Inside a sheet-steel control housing, an upright tray of electronics is held at four points near the side walls. One such support is wanted, 1,200 a year. Taking the wall's inner face as x = 0 and the tray's front face as y = 0, the tray's 4.5 mm hole is at x = 22.5. Its M4 screw is driven from behind the tray, where the door is, and nobody can reach the other side. Tray and electronics weigh about 4 kg; a knock in transport can put 50 N on one support in any direction. The walls are 1.5 mm steel and are powder-coated after everything is joined to them.

A fixed thread is needed, because no hand reaches the side of the tray away from the door. I bend a 20 mm wide strip of 2 mm DC01 into an angle. One leg, 20 mm long, lies on the wall and is welded there before coating. The other reaches 30 mm out, and the tray lies against it.

A 5.4 mm hole at 22.5 mm takes an M4 clinch nut, pressed in from the side away from the tray, so the screw pulls it tighter into the sheet.

The weak direction is front to back: 50 N x 20.5 mm on a section of 20 x 2² / 6 = 13.3 mm³ gives 77 MPa. The tray's weight acts across the strip's 20 mm width, where it is ten times as strong. The thread is masked during coating.

The part in OpenSCAD (millimetres):

```openscad
// Tray hanger. Welded to a side of the housing, x = 0; the tray lies on y = 0.

$fn = 96;
eps = 0.01;

tray_t = 2;
hanger = [30, 20, 20];
hanger_hole = 22.5;
clinch_d = 5.4;

reach = hanger[0];
foot = hanger[1];
wide = hanger[2];

module bore(p, d, depth) {
    translate(p)
        rotate([90, 0, 0])
            translate([0, 0, -eps])
                cylinder(d = d, h = depth + 2 * eps);
}

// The area below and to the right of a bend with radius r, inset from x = 0 and y = 0.
module inside_bend(inset, r, over = 0) {
    polygon([
        [reach + over, -inset],
        [reach + over, -foot - over],
        [inset, -foot - over],
        for (a = [180 : -360 / $fn : 90])
            [inset + r + r * cos(a), -inset - r + r * sin(a)]
    ]);
}

// Bent sheet, t thick, with inside radius r.
module folded(t, r, width) {
    linear_extrude(width, center = true)
        difference() {
            inside_bend(0, r + t);
            inside_bend(t, r, eps);
        }
}

difference() {
    folded(tray_t, tray_t, wide);
    bore([hanger_hole, 0, 0], clinch_d, tray_t);
}
```
